Design the piece that holds a small loudspeaker against the inside of a toy's back.

- The speaker is 28 mm across. Its rim is 2.2 mm thick, and a 15 mm magnet stands 2.8 mm behind the rim.
- A foam gasket in front of the rim must stay squeezed from 1.5 to 1 mm, or the sound leaks.
- Two bosses, 39 mm apart on a line through the speaker's centre, end level with the magnet's back when the foam is squeezed. They take 2.3 mm screws.
- Two solder pads, each 2.4 × 2 mm, lie on the frame 11 mm from the centre, at right angles to the line of the bosses. Their leads must stay free.
- The speaker must not shift sideways when the toy is dropped.
- Yearly number: 200,000.

Because the bosses end level with the magnet, a flat bar across all three sets the foam's squeeze by itself: the screws tighten until the bar meets the bosses. It is moulded in ABS, with every feature along one pull.

The bar is 7 mm wide, 46 mm long and 1.4 mm thick, with 2.5 mm screw holes 39 mm apart. In the middle it widens to a 17.8 mm disc that covers the magnet. A collar on the disc, 15.4 mm inside and 2 mm high, surrounds the magnet with 0.2 mm to spare and keeps the speaker centred.

The foam pushes on the middle of the bar, so a 1.2 mm rib stiffens each side of the collar. Ribs and collar are 2 mm high against the magnet's 2.8 mm, so they stay off the frame. The bar runs at right angles to the solder pads and leaves them open.

CAD program (OpenSCAD, mm):

```openscad
// Speaker clamp.

$fn = 96;

RIB = 1.2;
SCREW_HOLE_D = 2.5;
SPEAKER_D = 28;
MAGNET_D = 15;
CLAMP_T = 1.4;
SPEAKER_SCREW_X = 19.5;
COLLAR_H = 2;
eps = 0.01;

module slot(length, d) {
    hull()
        for (x = [-length / 2, length / 2])
            translate([x, 0]) circle(d = d);
}

difference() {
    union() {
        translate([0, 0, -CLAMP_T])
            linear_extrude(CLAMP_T)
                slot(2 * SPEAKER_SCREW_X, 7);

        // A collar round the magnet, and a rib on each side of it
        translate([0, 0, -CLAMP_T])
            cylinder(r = MAGNET_D / 2 + 1.4, h = CLAMP_T + COLLAR_H);
        translate([-(SPEAKER_D - 1) / 2, -RIB / 2, -CLAMP_T])
            cube([SPEAKER_D - 1, RIB, CLAMP_T + COLLAR_H]);
    }

    // Magnet pocket
    cylinder(r = MAGNET_D / 2 + 0.2, h = COLLAR_H + eps);

    // Screw holes
    for (x = [-SPEAKER_SCREW_X, SPEAKER_SCREW_X])
        translate([x, 0, -CLAMP_T - eps])
            cylinder(d = SCREW_HOLE_D, h = CLAMP_T + 2 * eps);
}
```
